We need 1,500 carrying handles a year for a steam vessel, each to lift 170 N by a coil grip 96 mm long with 12 mm openings, and to fold down to either side. Taking the midpoint of the hinge axis as datum, the ends turn in two facing-out blind sockets of 10 mm bore, with floors at 155 mm and mouths at 166 mm, and a 3 mm pin crosses each socket at 160.5 mm, its centre 5 mm off the axis. The handle must pass over fittings that rise 136 mm above the axis near the middle, and outside wing nuts that reach 176 mm along the axis at up to 85 mm from it, all in steam and splashes.

One bent rod does the whole job: 6.5 mm S355, nickel-plated. Each end is upset into a head 9.5 mm across and 3 mm long. It sits behind the cross pin with 0.5 mm of end play each way, and the pin overlaps it by 1.25 mm while clearing the rod.

From the sockets the legs bow outwards, so their inner side is still 187 mm from the middle where they pass the wing nuts. They then curve in to a straight 96 mm bar, 248 mm from the axis, well above the fittings. The bends at each end of the bar trap the grip, which stays free to turn.

Under load the legs draw inwards and bear on the socket floors, which relieves the bar. The highest stress is estimated at 245 MPa against a yield of 355 MPa, and is to be proved by a test lift.

The model, in FreeCAD:

```python
"""Bail."""

import math

import FreeCAD as App
import Part
from FreeCAD import Vector

BOSS_R = 166
BOSS_DEPTH = 11
BAIL_D, BAIL_END = 6.5, BOSS_R - BOSS_DEPTH + 0.5
BAIL_HEAD_D, BAIL_HEAD_H = 9.5, 3  # upset on each end
BAIL_BENDS = [(9, 22, 20), (32, 79, 12), (0, 54, 260), (0, -60, 10), (20, 85, 8)]  # feed, angle, radius, from one end to the middle


def bent(start, heading, bends):
    """Centre line in the XY plane through (feed, angle, radius) steps; a positive angle turns left."""
    x, y = start
    way = math.radians(heading)
    here = Vector(x, y, 0)
    edges = []
    for feed, angle, radius in bends:
        if feed:
            end = here + Vector(math.cos(way), math.sin(way), 0) * feed
            edges.append(Part.LineSegment(here, end).toShape())
            here = end
        if angle:
            turn = math.radians(angle)
            r = math.copysign(radius, angle)
            mid, end = [
                here + Vector(math.sin(a) - math.sin(way), math.cos(way) - math.cos(a), 0) * r
                for a in (way + turn / 2, way + turn)
            ]
            edges.append(Part.Arc(here, mid, end).toShape())
            here, way = end, way + turn
    return Part.Wire(edges)


BAIL_SHOULDER = max(bent((BAIL_END, 0), 0, BAIL_BENDS).Vertexes, key=lambda v: v.Y)
BAIL_STEPS = [*BAIL_BENDS, *zip([2 * BAIL_SHOULDER.X] + [b[0] for b in BAIL_BENDS[::-1]], [b[1] for b in BAIL_BENDS[::-1]] + [0], [b[2] for b in BAIL_BENDS[::-1]] + [0])]

end = Vector(BAIL_END, 0, 0)
along = Vector(1, 0, 0)

profile = Part.Wire(Part.Circle(end, along, BAIL_D / 2).toShape())
bail = bent((BAIL_END, 0), 0, BAIL_STEPS).makePipeShell([profile], True, False)
head = Part.makeCylinder(BAIL_HEAD_D / 2, BAIL_HEAD_H, end, along)

result = bail.fuse(head).fuse(head.mirror(Vector(0, 0, 0), along)).removeSplitter()
Part.show(result)
```
